A coaxial toy helicopter's lower rotor turns on a hollow shaft, with the upper rotor's Ø0.9 mm shaft running the other way inside it. Heights are in mm above the chassis' underside at the mast. Bushes of Ø1.55 bore guide it at 0.9 to 3.0, above a step bored Ø0.95 for the inner shaft, and at 10.9 to 14.2. A gear hub of Ø1.48 bore is pressed on from below and must stop with its top at 17.9; a rotor hub of the same bore is pressed on from above and must stop with its foot at 20.8. A Ø1.55 journal in the upper rotor's head runs round the shaft from 30.3 up to a shoulder at 31.8, which takes 0.09 N of lift. Peak torque is 2.25 mNm; use is indoors, 200,000 a year.

The two pressed hubs need fixed heights, so the shaft should stop them itself. I start from drawn 304 stainless tube, 1.8 mm outside and 1.1 mm inside, and grind both ends to 1.5 mm. The 2.9 mm left between 17.9 and 20.8 forms a shoulder for each hub. The hub seats are knurled, and the journals stay smooth.

It is 30.5 mm long, from 1.3 to 31.8 mm, so its foot stays 0.4 mm off the lower bush's step. The top end is faced because it carries the lift: 0.09 N ÷ 0.82 mm² = 0.11 MPa.

The bore leaves 0.1 mm all round the inner shaft, which keeps the two from rubbing. The remaining 0.2 mm wall is ample: at peak torque the shear stress is 2.25 N·mm × 0.75 mm ÷ 0.353 mm⁴ = 4.8 MPa.

The model, in FreeCAD:

```python
"""Outer tube. It stands with its foot on z = 0, which is 1.3 above the chassis' underside; the heights among the constants count from 9.0 below that underside."""

import FreeCAD as App
import Part
from FreeCAD import Vector

TUBE_D, TUBE_BORE, TUBE_Z, HEAD_Z = 1.5, 1.1, 10.3, 39.3
TUBE_STOP_D = 1.8
JOURNAL_L = 1.5  # the head's oiled neck runs on the tube's top, and bears the lower rotor's lift on its ground end
TUBE_TOP = HEAD_Z + JOURNAL_L
TOP_HUB_TOP = 26.9
HUB_Z = 32.2
SLEEVE_H = 4.8


def upright(d, z0, z1):
    """Makes a cylinder from z0 to z1."""
    return Part.makeCylinder(d / 2, z1 - z0, Vector(0, 0, z0))


tube = upright(TUBE_D, 0, TUBE_TOP - TUBE_Z)
tube = tube.fuse(upright(TUBE_STOP_D, TOP_HUB_TOP - TUBE_Z, HUB_Z - SLEEVE_H / 2 - TUBE_Z))
tube = tube.cut(upright(TUBE_BORE, -1, TUBE_TOP - TUBE_Z + 1)).removeSplitter()

result = tube
Part.show(result)
```
